A thin side panel hangs 12 mm outside a moving rubber track, and a knock must not push it into the belt. Each of these pieces props the panel from the hull, passing through the inside of the track's loop.

Measured outward from the hull's side face:
- Hull: a 10.5 mm hole in the side plate, behind which an M8 thread starts 3.6 mm deep and runs on for 13 mm.
- Panel: inner face at 234 mm, 3 mm thick, with a 6.6 mm hole for an M6 × 16 screw from outside.
- Wheels and suspension arms leave a free radius of 15 mm round the axis. Past the wheels, from 182 mm out, it is at least 40 mm.
- Load: 500 N straight inward.

It must be fitted with hand tools before the panel goes on, and stay put when the panel's screw is undone. Wet and muddy; 600 a year.

The push alone asks for little: 500 N on a 16 mm bar is 2.5 MPa. The hull's hole sets the diameter. The shoulder has to bear on the plate round a 10.5 mm opening, and a 16 mm bar still offers a 15 mm face inside its chamfer. It also keeps 7 mm inside the free radius.

6061 bar, anodised, doesn't rust in the mud. Each stay is turned in one piece: an M8 stud 15 mm long, then 234 mm of plain bar. The stud passes the 3.6 mm of empty hole and holds in 11.4 mm of thread, without reaching its end.

The outer end has a blind M6 thread 16 mm deep; the panel's screw uses 13 of it. A 6 mm cross hole, 200 mm from the hull, takes a bar for tightening. The stay is thus set harder than the panel's screw and stays in place when that comes out. The cross hole lies clear of the thread's drilling.

The part in CadQuery (millimetres):

```python
"""Skirt stay."""

import cadquery as cq

HALF_WIDTH = 485
PITCH = {3: 0.5, 4: 0.7, 5: 0.8, 6: 1, 8: 1.25, 10: 1.5, 12: 1.75, 16: 2, 20: 2.5}  # ISO coarse threads
DECK_THREAD = 8
SIDE_THREAD = 6
LEAD_IN = 0.5  # chamfer on turned edges
TUB_X = 248
SKIRT_T = 3
STAY_D = 16
STAY_STUD_L = 15
STAY_TAP_DEPTH = 16
TOMMY_D, TOMMY_AT = 6, 200  # a stay is tightened with a bar through this hole


def tapped_end(d, depth, end):
    """A blind thread in an end face, which looks along +z: thread, then the drill's run-out and point."""
    core, drilled = d - PITCH[d], depth + 3 * PITCH[d]
    line = [(0, drilled + 0.3 * core), (core, drilled), (core, depth), (d, depth), (d, 0), (0, 0)]
    return (
        cq.Workplane("XZ")
        .polyline([(dia / 2, end - deep) for dia, deep in line])
        .close()
        .revolve(360, (0, 0, 0), (0, 1, 0))
    )


STAY_L = HALF_WIDTH - SKIRT_T - TUB_X

body = cq.Workplane("XY").circle(STAY_D / 2).extrude(STAY_L).faces("<Z or >Z").chamfer(LEAD_IN)
stud = cq.Workplane("XY").circle(DECK_THREAD / 2).extrude(-STAY_STUD_L).faces("<Z").chamfer(LEAD_IN)
tommy_hole = cq.Workplane("YZ").center(0, TOMMY_AT).circle(TOMMY_D / 2).extrude(STAY_D, both=True)

stay = body.union(stud).cut(tapped_end(SIDE_THREAD, STAY_TAP_DEPTH, STAY_L)).cut(tommy_hole)

result = stay
```
